Connect a polyurethane air tube, 6 x 4 mm, to the root of a soft gripper finger. The finger's inlet is a soft tube, 6.5 mm outside and 5.5 mm inside, lying in a 6.5 mm bore through a stiff rubber block 6 mm long. Take the block's outer face as datum. Beyond it the part lies in a 9.8 mm saddle, and a clamp fork with a 7 mm opening reaches in from 1.75 to 3.1 mm, then slopes back to the saddle's width at 4.5 mm. The fork must stop any tug on the hose from reaching the finger. The holder's top face crosses the axis at 11.6 mm, leaning 26 degrees, and the hose should start clear of it. Air is at 25 kPa at most, a few cubic centimetres a second. The hose is pulled off by hand when a finger is mended in an oven. Yearly need: 20.

Everything here is round, and 20 a year suit a lathe. Aluminium 6061-T6 machines cleanly and stands the oven.

The stem is 6 mm with a 6.4 mm crest. It widens the inlet tube's 5.5 mm bore by half a millimetre, so the tube presses outward against the rubber block and seals there. At 6.5 mm long it spans the whole 6 mm bore.

Two 9.4 mm collars, each 1.5 mm thick, leave a 3 mm groove for the fork. A tug brings the lower collar against the fork after 0.25 mm. The collars are also the grip for pulling the hose off. An 8 mm neck puts the hose shoulder at 14 mm, clear of the leaning top face.

The 11 mm tail has two 4.8 mm barbs for the 4 mm hose bore. A 2.5 mm air passage carries the small flow and leaves 0.65 mm of wall at the tail's tip.

The model, in build123d:

```python
"""Barb adapter."""

from build123d import *

LEAD_IN = 0.4
COLLAR_D, COLLAR_L, GROOVE_L = 9.4, 1.5, 3
NECK_D, NECK_L = 6.5, 8
STEM_D, STEM_L, STEM_CREST, STEM_TIP = 6, 6.5, 6.4, 5  # widens the inlet tube's bore of 5.5 inside the rubber block
TAIL_D, TAIL_L, TAIL_CREST, TAIL_TIP = 4.2, 11, 4.8, 3.8  # for air tube 6 x 4
BARB_L, BARB_BACK, BARB_PITCH = 2.5, 0.4, 4
AIR_D = 2.5
COLLARS_L = 2 * COLLAR_L + GROOVE_L
SHOULDER = COLLARS_L + NECK_L
ADAPTER_TOP = SHOULDER + TAIL_L
STEM = [(STEM_TIP, 0), (STEM_CREST, BARB_L), (STEM_D, BARB_L + BARB_BACK), (STEM_D, STEM_L), (COLLAR_D, STEM_L)]
TAIL = [(TAIL_TIP, 0), (TAIL_CREST, BARB_L), (TAIL_D, BARB_L + BARB_BACK), (TAIL_D, BARB_PITCH),
        (TAIL_CREST, BARB_PITCH + BARB_L), (TAIL_D, BARB_PITCH + BARB_L + BARB_BACK), (TAIL_D, TAIL_L),
        (NECK_D, TAIL_L), (NECK_D, TAIL_L + NECK_L), (COLLAR_D - 2 * LEAD_IN, TAIL_L + NECK_L), (COLLAR_D, TAIL_L + NECK_L + LEAD_IN)]

stem, tail = [(d / 2, along - STEM_L) for d, along in STEM], [(d / 2, ADAPTER_TOP - along) for d, along in TAIL]
with BuildPart() as adapter:
    with BuildSketch(Plane.XZ):
        Polygon((AIR_D / 2, -STEM_L), *stem, *reversed(tail), (AIR_D / 2, ADAPTER_TOP), align=None)
    revolve(axis=Axis.Z)
    with BuildSketch(Plane.XZ):
        with Locations((NECK_D / 2, COLLAR_L)):
            Rectangle(COLLAR_D, GROOVE_L, align=(Align.MIN, Align.MIN))
    revolve(axis=Axis.Z, mode=Mode.SUBTRACT)

result = adapter.part
```
